- First gear on the motor shaft of a floor robot's wheel and brush drives; the same piece serves both.
- Shaft: steel, 2 mm, with a flat 0.5 mm from its axis.
- Mate: acetal gear, 36 teeth, module 0.5, pressure angle 25°, profile shift −0.15, face 2.5 mm, at 12 mm centres. Ratio 3:1.
- Axial room, from the mate's nearer face: 0.3 mm before it to 2.9 mm beyond it in the wheel drive, 2.0 mm before it to 2.8 mm beyond it in the brush drive. A fixed post at one end keeps the pinion from walking off.
- Worst load: 7.7 mN m at the wheel motor's current limit. About 6,000 rpm, both ways.
- Closed case, lightly greased, indoors.
- 400,000 a year.

A 3:1 ratio against 36 teeth means 12 teeth at module 0.5. The mate is shifted by −0.15, so I shift the pinion by +0.15: the centres stay at 12 mm and the small gear gets the thicker teeth.

The tooth load is small. 7.7 mN m over a pitch radius of 3 mm is 2.6 N, about 5 MPa at the root with a form factor of 0.4. Moulded nylon bears that easily, and it runs against acetal rather than against its own kind.

The length is 2.8 mm. In the wheel drive that keeps at least 2.4 mm of the 2.5 mm face covered, wherever the pinion lies in its room. In the brush drive the room alone doesn't: it would let the pinion slide 1.7 mm toward the motor, with only 0.8 mm left in mesh. There the press fit has to keep it in place; the straight teeth don't push it along the shaft.

The bore follows the shaft's D, 0.06 mm smaller in diameter and 0.03 closer at the flat. The press fit holds the pinion, and the flat carries the torque. About 1.5 mm of nylon remains between bore and tooth root to bear the stretch. There is no hub or flange, so all of it lies in one mould half.

The model, in OpenSCAD:

```openscad
// Motor pinion. z = 0 is its end toward the motor, 0.2 mm before the mate's nearer face in the wheel drive and 0.3 mm in the brush drive.

$fn = 96;

eps = 0.01;
PINION = [12, 0.5, 0.15];  // teeth, module, shift
PRESSURE_ANGLE = 25;
BACKLASH = 0.1;
LAYER = 2.8;
MOTOR_SHAFT_D = 2;
MOTOR_FLAT = 0.5;
ARC_STEPS = 16;

function polar(r, degrees) = r * [cos(degrees), sin(degrees)];

function involute(angle) = tan(angle) - angle * PI / 180;

// The arc from a through b to c, without its first point.
function arc(a, b, c) =
    let (
        u = b - a,
        v = c - b,
        half = atan2(u.x * v.y - u.y * v.x, u * v),
        chord = c - a,
        centre = (a + c) / 2 + [-chord.y, chord.x] / (2 * tan(half)),
        radius = norm(a - centre),
        start = atan2(a.y - centre.y, a.x - centre.x)
    )
    [for (i = [1:ARC_STEPS]) centre + polar(radius, start + 2 * half * i / ARC_STEPS)];

// Involute spur teeth with fully rounded roots, the first on +x.
module gear(teeth, module_size, shift) {
    pitch = teeth * module_size / 2;
    step = 360 / teeth;
    base = pitch * cos(PRESSURE_ANGLE);
    tip = pitch + module_size * (1 + shift);
    root = pitch - module_size * (1.25 - shift);
    thick = module_size * (PI / 2 + 2 * shift * tan(PRESSURE_ANGLE)) - BACKLASH / 2;
    foot = max(base, root + 0.35 * module_size);

    function flank(r, side, k) =
        polar(r, k * step + side * (thick / 2 / pitch + involute(PRESSURE_ANGLE) - involute(acos(min(1, base / r)))) * 180 / PI);

    function tooth(k) = concat(
        arc(flank(foot, 1, k - 1), polar(root, (k - 0.5) * step), flank(foot, -1, k)),
        arc(flank(foot, -1, k), flank(pitch, -1, k), flank(tip, -1, k)),
        [flank(tip, 1, k)],
        arc(flank(tip, 1, k), flank(pitch, 1, k), flank(foot, 1, k))
    );

    polygon([for (k = [0:teeth - 1]) each tooth(k)]);
}

module d_shaft(less = 0) {
    difference() {
        circle(d = MOTOR_SHAFT_D - less);
        translate([MOTOR_SHAFT_D / 2 - MOTOR_FLAT - less / 2, -2])
            square([2, 4]);
    }
}

module motor_pinion() {
    difference() {
        linear_extrude(LAYER)
            gear(PINION[0], PINION[1], PINION[2]);
        translate([0, 0, -eps])
            linear_extrude(LAYER + 2 * eps)
                d_shaft(0.06);
    }
}

motor_pinion();
```
